- Holds a circuit breaker's latch until a trip bar turns and lifts it clear.
- It sits on the bar's 3.9 mm pivot pin, the datum, between two plastic hub faces 2.2 mm apart.
- It must turn with the bar. The bar's blade is 2.5 mm thick, hangs straight down from the pin and is free to grip from 4.3 mm below the axis.
- The latch has a step 11 mm ahead of the axis. Its ledge lies 0.4 mm below the axis and its upper edge 0.4 mm above. The sear rests on the ledge and blocks the step.
- The latch pushes toward the pin with about 15 N (70 N from the mechanism, 4.6 mm beside the latch's pivot, held at 21 mm); to be tested.
- The edges slide under this load at each trip and must stay sharp.
- One per breaker, 30,000 a year.

The latch bears on a step only 0.8 mm high. Over a 2 mm sheet that is 15 N / 1.6 mm² = 9 MPa on an edge that slides at every trip. In plastic such an edge would wear round and shorten the hold, so the sear is a separate blank of C45, hardened to 48 HRC and blackened.

The nose ends 11 mm from the pin with a square lower corner. Its underside is 0.4 mm below the axis, so the contact is centred on the axis. The latch's push then runs through the pin and hardly tries to turn the sear.

Below the hub a 2.6 mm fork straddles the bar's blade from 4.3 to 7.8 mm. This grip carries only the turning effort, while the pin takes the latch's push, steel on steel. A slot exactly as wide as the blade is thick would keep out a blade moulded slightly thick, so this one is 0.1 mm wider; the nose then has 0.1 mm x 11 / 7.8 = 0.14 mm of play, against the 0.8 mm that it must lift. The slot's floor, 4.2 mm below the axis, also clears the blade's edge by 0.1 mm, so that the sear doesn't sit on the blade when the pin goes in.

The hole is 4 mm for the 3.9 mm pin. The 2 mm thickness leaves 0.2 mm between the hub faces. All of it is one flat outline, so a single blanking step makes it.

CAD program (FreeCAD, mm):

```python
"""Sear. Hardened, on the trip bar's pin, so that the latch's load stays in steel; its fork is keyed over the bar's blade."""

import FreeCAD as App
import Part
from FreeCAD import Vector

LATCH = Vector(-33, 64, 0)
TRIP = Vector(-44, 85, 0)
PIN_HOLE = 4
PLAY = 0.1
CRADLE_T = 2
PADDLE_T = 2.5
SEAR_L = LATCH.x - TRIP.x
SEAR_H = 0.8
EYE_R = 4.2


def rounded(*corners):
    """Plate with its outline through corners (x, y, radius)."""
    points = [Vector(x, y, -CRADLE_T / 2) for x, y, radius in corners]
    outline = Part.makePolygon(points + points[:1])
    plate = Part.Face(outline).extrude(Vector(0, 0, CRADLE_T))
    for x, y, radius in corners:
        if radius:
            edges = [e for e in plate.Edges if e.CenterOfMass.distanceToPoint(Vector(x, y, 0)) < 0.001]
            plate = plate.makeFillet(radius, edges)
    return plate


sear = rounded((-3.8, 0, 0), (-3.8, -7.8, 1), (3.8, -7.8, 1), (3.8, -SEAR_H / 2, 0), (SEAR_L, -SEAR_H / 2, 0), (SEAR_L, 2, 1), (0, 4, 0))
base = Vector(0, 0, -CRADLE_T / 2)
sear = sear.fuse(Part.makeCylinder(EYE_R, CRADLE_T, base)).removeSplitter()
# the blade begins at EYE_R + PLAY; the slot clears its thickness and its edge by PLAY
slot = Part.makeBox(PADDLE_T + PLAY, 9 - EYE_R, CRADLE_T, Vector(-(PADDLE_T + PLAY) / 2, -9, -CRADLE_T / 2))
sear = sear.cut(slot)
sear = sear.cut(Part.makeCylinder(PIN_HOLE / 2, CRADLE_T, base))

result = sear
Part.show(result)
```
